A small part used in three places: it keeps a pair of 6204 bearings (47 mm outside) in their bore. Two go on the front wheel hubs, one on the base of the mast screw. That makes 90 a year.

In each place the bearing's outer ring lies flush with the housing's end face. Three M4 threads wait there on a 58 mm circle, 120 degrees apart, the first 30 degrees from the normal to the hub's flats. A 28 mm shoulder or collar passes through your part to the inner ring, and one turns against the other.

The hub's end is 70 mm across with two flats 64 mm apart. It turns 7 mm from a fixed brake plate, and your part and its screw heads must fit in that gap. A brake disc with a hole of that same shape has to slide over your part and onto the hub after it is fitted.

In a bend the wheel pulls outward with up to 600 N, and this part takes it. Splash water.

Because the ring lies flush, a flat plate does the whole job, and one shape fits all three places. It is laser-cut from 3 mm S235 and zinc plated against splash; no machining follows.

The 41 mm hole overlaps the outer ring by 3 mm all round, and clears the 28 mm shoulder by 6.5 mm. With M4 button heads, 2.2 mm high, the part takes 5.2 mm of the 7 mm gap at the brake plate, so nothing that turns can rub. Cap heads, 4 mm high, would fill the gap and must not be used on the wheel hubs.

The outline follows the hub's end, slightly smaller: 69.5 mm across, with flats 63.5 mm apart. The brake disc then slides over it without catching.

Three 4.5 mm holes sit on the 58 mm circle, with 6.25 mm of metal left towards the bore and 3.5 mm towards the rim. The 600 N pull puts 200 N on each M4 screw, which is little.

The part in CadQuery (millimetres):

```python
"""Bearing retainer."""

import cadquery as cq

RETAINER_T, RETAINER_PCD = 3, 58
BARREL_D = 70
BARREL_AF = 64
CLEAR = {3: 3.4, 4: 4.5, 5: 5.5, 6: 6.6, 6.35: 7, 8: 9, 10: 11}


def barrel_flats(z0, z1, across=BARREL_AF):
    """The two flats by which a front hub turns its brake's disc."""
    return (
        cq.Workplane("XY", origin=(0, 0, z0))
        .rect(across, 2 * BARREL_D)
        .extrude(z1 - z0)
    )


part = (
    cq.Workplane("XY")
    .circle((BARREL_D - 0.5) / 2)
    .extrude(RETAINER_T)
    .intersect(barrel_flats(0, RETAINER_T, BARREL_AF - 0.5))
)
part = part.faces(">Z").workplane(origin=(0, 0, RETAINER_T)).hole(41)
part = (
    part.faces(">Z")
    .workplane(origin=(0, 0, RETAINER_T))
    .polarArray(RETAINER_PCD / 2, 30, 360, 3)
    .hole(CLEAR[4])
)

result = part
```
